Nineteen screw terminals for 2.5 mm² wire stand in a row, 5 mm apart, along a relay card 95.6 mm wide. This part houses them. Heights are above the card, depths forward from the relay's rear face, in mm.
- Cages, inserted from the card's side: 4 wide, 5 long, centred at depth 8.3. Their tops rise from height 11.6 to 15.2. An apron 1.9 wide reaches back to depth 4.75. They must not turn.
- Screws: 4 mm heads with tops at height 18.1, to stay captive. Driver 0.6 x 3.5, torque 0.4 N m.
- Contacts: blades 2 x 1, underside at height 8.9, pushed in from the front. Their legs start at depth 14.4.
- Wires enter from the rear above height 5.3.
- The rear cover's floor ends at depth 2. From there to 5.3 its roof is 17.6 high, with a 3 mm radius at the floor. From depth 11.6 the case is 17.7 high; between 5.3 and 11.6, open above.
- Rear IP20. 20,000 a year.

At 5 mm pitch the space between cages decides this part. Each pocket is 4.4 mm wide at the card, which leaves partitions of 0.6 mm, thickening upward with the draft. I mould it in flame-retardant PA6. The pockets open toward the card, and slides form the wire mouths and blade slots. The recess for each screw head is 4.12 mm across, because the pocket below it has narrowed to 4.13 mm: a recess of 4.22 mm would be 0.09 mm too wide and catch on the mould's core. Its draft brings it to 4.07 mm at the head's top, which still clears the 4 mm head.

The pocket walls stop the cage turning. Against its 5 mm length, 0.4 N m makes a couple of at most 0.4 / 0.005 = 80 N.

Above each 4 mm screw head a lip narrows to 3.65 mm. It holds the screw in but passes the driver, which measures 3.55 mm across its corners. Head top at 18.1, 0.3 of clearance and a 1.6 mm lip set the crest at 20 mm. Only the part under the open roof is that high; ahead of it the block drops to 17.4 mm.

Mouths of 4 x 5.5 mm keep fingers out and funnel the wire in. The front wall grips each blade 0.1 mm tight, and a rail thickens it there to bear the screwdriver's push.

CAD program (CadQuery, mm):

```python
"""Terminal housing A."""

import cadquery as cq

DRAFT = 0.5
SEAM = 11.6
CARD_W = 95.6
POLES = 19
PITCH = 5
BLOCK_H, BLOCK_FACE, BLOCK_CREST, SCREW_Y = 20, 2.1, 5.7, 8.3
BLOCK_BROW, BLOCK_STEP, BLOCK_BACK, RAIL_BACK, RAIL_H = 12.2, 17.4, 12.2, 13.4, 3.6
MOUTH_W, MOUTH_H = 4, 5.5
FUNNEL_W, FUNNEL_H, SILL = 2.8, 4.6, 5.3
THROAT_W, OPENING = 2.6, 3.6
THROAT_H = OPENING + 0.3  # its roof lies above the blade's underside, so the wire is clamped between metal
CAGE_L, CAGE_T, CAGE_R = 5, 0.7, 0.35  # for 1300 N on the wire
CORNER, LAP_GAP = 0, 0.02  # the blade meets the cage's round corners this much early
BLADE_W = 2
BLADE_T = 1
BLADE_GRIP = 0.1
POINT = 0.3
BLADE_Z = SILL + OPENING
BLADE_TOP, RUN_OUT = BLADE_Z + BLADE_T, 0.25  # an open cage can sink this much further
ROOF = BLADE_TOP + RUN_OUT + CORNER
ROOF_TOP = ROOF + 2 * CAGE_T + LAP_GAP
HEAD_D = 4
ACCESS_D = 3.9
SHANK = 6.6
HEAD_H = 1.6
LIP_D, LIP_Z = 3.65, BLADE_TOP + SHANK + HEAD_H + 0.3  # passes an ISO 2380-1 blade of 0.6 x 3.5
APRON_FACE = CAGE_L / 2 + CAGE_R + CAGE_T  # from a cage's middle to the rear of its apron


def loft_rects(*sections):
    """Ruled loft through upright rectangles, each given as y, middle z, width and height."""
    wires = [cq.Workplane("XZ", origin=(0, y, z)).rect(w, h).val() for y, z, w, h in sections]
    return cq.Workplane(obj=cq.Solid.makeLoft(wires, True))


def terminal_pocket():
    """Room for one cage, its apron and its screw's head, open to the board."""
    reach = APRON_FACE + 0.3
    cage = (
        cq.Workplane("XY", origin=(0, SCREW_Y, 0))
        .rect(THROAT_W + 2 * CAGE_T + 0.4, CAGE_L + 0.4)
        .extrude(ROOF_TOP + OPENING + 0.4, taper=DRAFT)
    )
    apron = (
        cq.Workplane("XY", origin=(0, SCREW_Y - reach / 2, 0))
        .rect(THROAT_W + 0.4, reach)
        .extrude(SILL + THROAT_H + 0.2, taper=DRAFT)
    )
    head = (
        cq.Workplane("XY", origin=(0, SCREW_Y, LIP_Z - 3))
        .circle((HEAD_D + 0.12) / 2)  # narrower than the drafted pocket below, so the core draws
        .extrude(3, taper=DRAFT)
    )
    return cage.union(apron).union(head)


def wire_funnel():
    sections = []
    for y, w, h in (
        (BLOCK_FACE, MOUTH_W, MOUTH_H),
        (BLOCK_FACE + 1.2, FUNNEL_W, FUNNEL_H),
        (SCREW_Y - APRON_FACE - 0.2, THROAT_W, THROAT_H),
    ):
        sill = SILL - (SCREW_Y - y) / 80
        sections.append((y, sill + h / 2, w, h))
    return loft_rects(*sections)


def blade_slot():
    """Grips a contact ahead of its cage; the mouth is flared."""
    w, h, z = BLADE_W - BLADE_GRIP, BLADE_T - 0.04, BLADE_Z + BLADE_T / 2
    return loft_rects(
        (SCREW_Y, z, w, h),
        (RAIL_BACK - POINT, z, w, h),
        (RAIL_BACK, z, w + POINT, h + POINT),
    )


low, high = (BLADE_Z + (BLADE_T + s * RAIL_H) / 2 for s in (-1, 1))
rail = [(BLOCK_BACK, low - 0.1), (RAIL_BACK, low), (RAIL_BACK, high), (BLOCK_BACK, high + 0.1)]  # bears the screwdriver's push
outline = [
    (BLOCK_FACE, 0),
    (BLOCK_BACK, 0),
    *rail,
    (BLOCK_BACK, BLOCK_STEP),
    (SEAM - 0.1, BLOCK_STEP + 0.1),
    (SEAM - 0.1, BLOCK_H),
    (BLOCK_CREST, BLOCK_H),
    (BLOCK_CREST - 0.1, BLOCK_STEP + 0.1),
    (BLOCK_CREST - 1, BLOCK_STEP),
    (BLOCK_FACE, BLOCK_BROW),
]

# the profile runs past both ends, which are then trimmed to their draft
ends = cq.Workplane("XY").rect(CARD_W, 4 * RAIL_BACK).extrude(BLOCK_H, taper=DRAFT)
housing = (
    cq.Workplane("YZ", origin=(-CARD_W, 0, 0))
    .polyline(outline)
    .close()
    .extrude(2 * CARD_W)
    .intersect(ends)
)

# the lip keeps the screw captive
lip = cq.Solid.makeCone(LIP_D / 2, ACCESS_D / 2, BLOCK_H - LIP_Z, pnt=cq.Vector(0, SCREW_Y, LIP_Z))
pole = terminal_pocket().union(wire_funnel()).union(blade_slot()).union(cq.Workplane(obj=lip))
poles = (
    cq.Workplane("XY")
    .rarray(PITCH, 1, POLES, 1)
    .eachpoint(lambda loc: pole.val().moved(loc))
)

result = housing.cut(poles)
```
